- Insulates one winding slot of a stepper motor's stator, between bare steel and enamelled wire.
- Slot, measured from the motor's axis: it lies between two poles 45° apart, each 11 mm wide. The pole shoes' backs are at 26.9 mm and the yoke at 37.9 mm; corners have a 0.6 mm radius. A 2.7 mm mouth opens toward the bore.
- The stack is 121 mm long, within 0.3 mm. An end insulator at each end has a window round the slot and stops anything that stands more than 1.7 mm out of the stack.
- Wire is wound directly against the part, under tension, by a needle that comes in through the mouth.
- 72 V supply; 500 V test to the steel; winding near 100 °C.
- 160,000 a year.

The wire can touch every wall of the slot, so the liner has to cover all of them in one piece. I die-cut it from 0.25 mm polyester film and fold it warm. Film takes little room from the copper, and is good for 130 °C.

Five folds give six panels: lip, pole flank, two halves of the yoke, flank and lip. The lips cover the shoes' backs and end 9.65 mm from each pole's middle, right at the mouth's edge, so the needle's way stays clear. The folded shape is 0.025 mm inside the slot's walls.

It is 124 mm long. That puts 1.5 mm beyond each end of the stack, so wire at the slot's end has film between it and the steel edge, and 0.2 mm remains before the insulator's stop. On the shortest stack, 120.7 mm, the stops are 124.1 mm apart and only 0.05 mm remains at each end, so the film may be cut at most 0.1 mm over length.

CAD program (CadQuery, mm):

```python
"""Slot liner."""

import math
import cadquery as cq

STACK_LENGTH = 121  # within 0.3
POLES = 8
POLE_W = 11
SHOE_BACK = 26.9
YOKE_APOTHEM = 37.9
SLOT_R = 0.6
POLE_PITCH = 360 / POLES
FILM_T = 0.25
LINER_PLAY = 0.025  # the liner springs against the slot's walls
LINER_PROUD = 1.5  # of each end of the stack
LINER_LIP = 9.65  # from the pole's middle: it covers the shoe's back up to the mouth
LINING = LINER_PLAY + FILM_T
LINER_LENGTH = STACK_LENGTH + 2 * LINER_PROUD
COIL_IN = SHOE_BACK + LINING


def turned(point, degrees):
    """A point of the cross section, turned about the shaft."""
    x, y = point
    c, s = math.cos(math.radians(degrees)), math.sin(math.radians(degrees))
    return (x * c - y * s, x * s + y * c)


def across_slot(corners):
    """Corners beside the pole on x, and then their mirror images beside the next pole."""
    return corners + [turned((x, -y), POLE_PITCH) for x, y in reversed(corners)]


def slot_corners(inset=0):
    """The winding slot between the pole on x and the next one, shrunk by a lining."""
    back, side, yoke = SHOE_BACK + inset, POLE_W / 2 + inset, YOKE_APOTHEM - inset
    middle, flanks = math.tan(math.pi / POLES), across_slot([(back, side), (yoke, side)])
    return [(back, back * middle), *flanks[:2], (yoke, yoke * middle), *flanks[2:]]


def slot_body(inset):
    """The shrunk slot as a solid with rounded corners, as long as the liner."""
    return (
        cq.Workplane("XY")
        .polyline(slot_corners(inset))
        .close()
        .extrude(LINER_LENGTH)
        .edges("|Z")
        .fillet(SLOT_R - inset)
    )


opening = (
    cq.Workplane("XY")
    .polyline(across_slot([(SHOE_BACK - 1, LINER_LIP), (COIL_IN + 1, LINER_LIP)]))
    .close()
    .extrude(LINER_LENGTH)
)
liner = slot_body(LINER_PLAY).cut(slot_body(LINING)).cut(opening)

result = liner
```
